Riggers lift an empty 4.2 t rail cart off its lorry by eyes on its two end plates.

- Each eye is welded to the upright face of an end plate, directly under the deck. The deck is 12 mm thick and overhangs that face by 15 mm.
- Slings hang straight down from a spreader beam and must clear the deck's edge.
- Shackle pins are up to 35 mm thick.
- Four corner eyes lift, but two may carry everything: 21 kN each.
- Small side ribs, welded on later against sideways pull, reach 50 mm out from the end plate and must stay clear of the hole.
- 600 a year, painted, handled with gloves.

The hole is 36 mm, to pass the largest pin. Its centre stands 70 mm out, which puts the sling 55 mm beyond the deck's edge and the hole's near side 2 mm past the ribs. It lies 78 mm below the deck.

An arc of 38 mm radius leaves 20 mm of steel round the hole. In 20 mm plate the two sides together have 800 mm², so 21 kN gives 26 MPa. Straight flanks run from this arc to a root 180 mm high. There the moment is 21 kN x 70 mm = 1.5 kN·m and the stress about 14 MPa, and the long root also keeps the weld lightly loaded.

S235 plate is laser-cut in one outline, hole included. Tumbling then dulls the edges for slings and gloves.

The part in CadQuery (millimetres):

```python
"""Lug."""

import math
import cadquery as cq

LUG_T = 20
LUG_ROOT = 180
LUG_R = 38
LUG_HOLE = 36
LUG_EYE = (70, -78)  # out from the end plate, down from the deck

x, y = LUG_EYE
touch = lambda root, side: math.atan2(root - y, -x) - side * math.acos(LUG_R / math.hypot(x, root - y))
top, low = ((x + LUG_R * math.cos(a), y + LUG_R * math.sin(a)) for a in (touch(0, 1), touch(-LUG_ROOT, -1)))

result = (
    cq.Workplane("XY")
    .moveTo(*top)
    .lineTo(0, 0)
    .lineTo(0, -LUG_ROOT)
    .lineTo(*low)
    .threePointArc((x + LUG_R, y), top)
    .close()
    .moveTo(x, y)
    .circle(LUG_HOLE / 2)
    .extrude(LUG_T / 2, both=True)
)
```
